Two stainless plates of an ankle hinge stand 1.2 mm apart and turn against each other by 15 degrees each way at every step. Something must keep steel from rubbing on steel in that gap. An 8 mm sleeve passes through on the hinge axis, the inner plate is 26 mm wide there, and a 10 mm peg crosses the gap 28 mm from the axis. The foot can push sideways with about 200 N. No grease is allowed near the patient's clothes, and 80 are needed a year.

A dry, slippery spacer is wanted, so I choose acetal, which runs on stainless steel without grease. At 1 mm thick it leaves 0.2 mm of play in the 1.2 mm gap, so the hinge stays free.

The outside is 26 mm, the full width of the inner plate, to support the foot against tilting as far out as that plate allows. The peg's near side is 23 mm from the axis, so it passes 10 mm clear of the rim. The bore is 8.3 mm: loose on the sleeve, free to turn with either plate. A side push of 200 N on about 477 mm² is 0.4 MPa, light for acetal.

It is a plain flat ring, laser-cut from 1 mm sheet, with no second operation.

CAD program (CadQuery, mm):

```python
"""Ankle washer."""

import cadquery as cq

THRUST_T = 1
BARREL_D = 8
ANKLE_W = 26


def washer_of(outer, bore, thickness):
    return cq.Workplane("XY").circle(outer / 2).circle(bore / 2).extrude(thickness)


result = washer_of(ANKLE_W, BARREL_D + 0.3, THRUST_T)
```
